Trunk legs in a sliding fibre drawer need a fixed point that travels with it, ahead of their slack loop. This wall provides it, and braces the drawer's sides.
- Datum, drawer shut: mid-width, and the enclosure's front edge and underside; y runs back, z up.
- Drawer: floor top z 3.7, ending at y 225; side walls' inner faces x ±201.5. From y 145 back, the walls' tops turn inward to x ±186.7, with their undersides at z 46.8. An M4 slide screw passes through each wall at y 219, z 32, and may clamp this part too.
- Sixteen legs, 3 mm thick, are strapped to it with 2.5 mm ties, and go on over its top to connectors ahead.
- Behind it, the enclosure's rear wall is at y 295.2. A leg must be able to turn back between the two at 30 mm radius. Two plates that hold the trunks stand off the rear wall, at x 15 to 95 on each side and z 29 to 59; their screw heads reach forward to y 286.8.
- The open drawer takes 250 N sideways.
- 24,000 a year.

A 3 mm leg turning at 30 mm radius needs 63 mm of depth, so the wall's rear face can't lie behind y 232. With the plate centred at y 227 there are 67.6 mm, enough for a 32 mm radius. At the screw heads of the trunks' plates only 59.2 mm are left, so the loops must turn below or beside those plates.

It is a 1.2 mm DC01 pressing across the full width of the drawer. Foot and end tabs point forward, onto the floor and walls, and are spot welded. Each tab has a 4.5 mm hole, so the slide screw at y 219 clamps it as well and the sideways load goes straight into the cross wall.

The top stops at z 46.5 for the legs to pass over, and 0.3 mm under the side walls' turned-in tops. A 14 mm flange there stiffens the edge, but it points into the loop's space, so the loops must lie below it.

Thirty-six slots, 11 x 2.5, stand in twelve columns and three rows. A tie spans two rows, which gives 24 places for sixteen legs.

The model, in CadQuery:

```python
"""Back wall."""

import cadquery as cq

WIDTH = 430
SIDE = WIDTH / 2
SHEET, BEND_R = 1.2, 1.2
NOTCH_W = 400
M4_CLEAR = 4.5
SLIDE_Z = 32
RUNNER_SCREW_YS = (34, 130, 219, 285)
PANEL_T = 1.5
FLOOR_Z, DRAWER_X = 2.5, NOTCH_W / 2 + PANEL_T + SHEET
TIE_SLOT = (11, 2.5)
TIE_PITCH = (30, 5)
TIE_COUNT = 12
CROSS_W, CROSS_FLANGE, CROSS_RELIEF = 396, 14, 3.5
BACK_Y, BACK_TOP = 227, 46.5
BACK_TIE_PITCH, BACK_TIE_ROWS, BACK_TIE_Z = 12, 3, 25


def cross_plate(y, top):
    """A plate across the drawer; its top flange points to the rear, its foot and end tabs to the front."""
    half, sole = SHEET / 2, FLOOR_Z + SHEET
    front, rear = y - CROSS_FLANGE, y + CROSS_FLANGE
    outer_r = BEND_R + SHEET
    wall = DRAWER_X - SHEET

    plate = (
        cq.Workplane("YZ")
        .moveTo(front, sole)
        .lineTo(y + half - outer_r, sole)
        .tangentArcPoint((outer_r, outer_r))
        .lineTo(y + half, top - SHEET - BEND_R)
        .tangentArcPoint((BEND_R, BEND_R))
        .lineTo(rear, top - SHEET)
        .lineTo(rear, top)
        .lineTo(y - half + outer_r, top)
        .tangentArcPoint((-outer_r, -outer_r))
        .lineTo(y - half, sole + SHEET + BEND_R)
        .tangentArcPoint((-BEND_R, -BEND_R))
        .lineTo(front, sole + SHEET)
        .close()
        .extrude(CROSS_W / 2, both=True)
    )

    height = top - sole - 2 * CROSS_RELIEF
    depth = CROSS_FLANGE + half
    base = cq.Workplane("XY", origin=(0, front, sole + CROSS_RELIEF))
    inside = (
        base.box(2 * (wall - SHEET), depth - SHEET, height, centered=(True, False, False))
        .edges("|Z and >Y")
        .fillet(BEND_R)
    )
    tabs = (
        base.box(2 * wall, depth, height, centered=(True, False, False))
        .edges("|Z and >Y")
        .fillet(outer_r)
        .cut(inside)
    )
    return plate.union(tabs)


tie_slots = (
    cq.Workplane("XZ", origin=(0, BACK_Y, BACK_TIE_Z))
    .rarray(TIE_PITCH[0], BACK_TIE_PITCH, TIE_COUNT, BACK_TIE_ROWS)
    .slot2D(*TIE_SLOT)
    .extrude(SHEET, both=True)
)
runner_holes = (
    cq.Workplane("YZ")
    .center(RUNNER_SCREW_YS[2], SLIDE_Z)
    .circle(M4_CLEAR / 2)
    .extrude(SIDE, both=True)
)

result = cross_plate(BACK_Y, BACK_TOP).cut(tie_slots).cut(runner_holes)
```
